Design the piece that joins a small stepper motor to the gear case of a torch weaver. Zero is the worm's axis at the case's top face, z up.

- **Case:** a 27 mm bore, 12 mm deep, on the axis. An M4 set screw comes in from +y at z = -4.5; it must hold the piece and fix its angle.
- **Worm:** its 16 mm end reaches z = 1. It has a 5 mm bore down to z = -17 and a clamping screw at z = -11.
- **Motor:** 35 mm square, 22 mm pilot 2 mm high, four M3 threads 4 mm deep on a 26 mm square, shaft 22 mm long.
- **Cover:** a square tube, 39 mm inside, slips over everything and stands on the case. Two M3 screws hold it from +y at x = ±7, z = 4.
- **Leads:** they rise at x = 18.5 inside the tube.

The motor's torque is 0.3 N m. 300 a year.

The piece must centre the motor on the worm, hold its 0.3 N m and carry the cover. It is milled from 6061-T6 and anodised.

A 26.96 mm boss, 7.5 mm long, centres it in the case. The set screw enters a 4.2 mm spot in the boss, 1.6 mm deep, which holds and clocks it with one screw. The 17 mm through bore clears the worm's end by 0.5 mm all round.

The flange is 8 mm thick. The shaft then reaches z = -14, 3 mm past the worm's clamping screw. A 22.1 mm recess takes the motor's pilot. The motor's screws come from below, with their heads sunk 3.5 mm so that the flange lies flat on the case; the remaining 4.5 mm lets an M3x8 screw engage 3.5 mm of the 4 mm thread.

At 38.6 mm square the flange slips into the tube with 0.2 mm a side. Its +y edge is tapped M3 for the cover, and a 3 mm deep notch at +x passes the leads.

CAD program (CadQuery, mm):

```python
"""Motor flange. Screwed to the stepper's face; a set screw in the spot on its boss clocks and holds it."""

import cadquery as cq

PITCH = {3: 0.5, 4: 0.7, 5: 0.8, 6: 1, 8: 1.25}
CLEARANCE = {3: 3.4, 4: 4.5, 5: 5.5, 6: 6.6, 8: 9}
COUNTERBORE = {3: 6, 4: 8, 5: 10, 6: 11}
LEAD_IN = 0.4
WEAVER_W = 42
TOWER_WALL = 1.5
SPIGOT_H = 8
WORM_MODULE = 1
WORM_PD = 14
WORM_OD = WORM_PD + 2 * WORM_MODULE
STEPPER_P = 26
STEPPER_PILOT = 22
STEPPER_SCREWS = [(s * STEPPER_P / 2, t * STEPPER_P / 2) for s in (-1, 1) for t in (-1, 1)]
FLANGE_W, FLANGE_GRIP, BOSS_D, BOSS_L, BOSS_SET_Z = WEAVER_W - 2 * TOWER_WALL - 0.4, 4.5, 27, 7.5, -4.5
BOSS_SPOT, TOWER_SCREW_XS = (4.2, 1.6), (-7, 7)


def tapped(d, depth):
    """A blind thread, with three pitches of core hole under it."""
    core, floor = round(d - PITCH[d], 1), depth + 3 * PITCH[d]
    return (
        cq.Workplane("XY")
        .polyline([
            (0, 0), (d / 2, 0), (d / 2, -depth), (core / 2, -depth),
            (core / 2, -floor), (0, -floor - 0.3 * core),
        ])
        .close()
        .revolve(360, (0, 0, 0), (0, 1, 0))
    )


boss = BOSS_D - 0.04
flange = (
    cq.Workplane("XY")
    .rect(FLANGE_W, FLANGE_W)
    .extrude(SPIGOT_H)
    .edges("|Z")
    .fillet(2)
    # way for the leads
    .copyWorkplane(cq.Workplane("XY"))
    .moveTo(FLANGE_W / 2 + 5, 0)
    .circle(8)
    .cutThruAll()
)

flange = (
    flange.faces("<Z")
    .workplane(origin=(0, 0, 0))
    .circle(boss / 2)
    .extrude(BOSS_L)
    .faces("<Z")
    .edges()
    .chamfer(0.2)
)

flange = (
    flange.faces(">Z")
    .workplane(origin=(0, 0, 0))
    .hole(STEPPER_PILOT + 0.1, 2.5)
    .faces(">Z")
    .edges(cq.selectors.RadiusNthSelector(-1))
    .chamfer(LEAD_IN)
    .faces(">Z")
    .workplane(origin=(0, 0, 0))
    .hole(WORM_OD + 1)
)

flange = (
    flange.copyWorkplane(cq.Workplane("YX"))
    .pushPoints(STEPPER_SCREWS)
    .cboreHole(CLEARANCE[3], COUNTERBORE[3], SPIGOT_H - FLANGE_GRIP, SPIGOT_H)
)

for x in TOWER_SCREW_XS:
    flange = flange.cut(tapped(3, 5.5).translate((x, FLANGE_W / 2, SPIGOT_H / 2)))

result = flange.copyWorkplane(cq.Workplane("ZX", origin=(0, BOSS_D / 2, BOSS_SET_Z))).hole(*BOSS_SPOT)
```
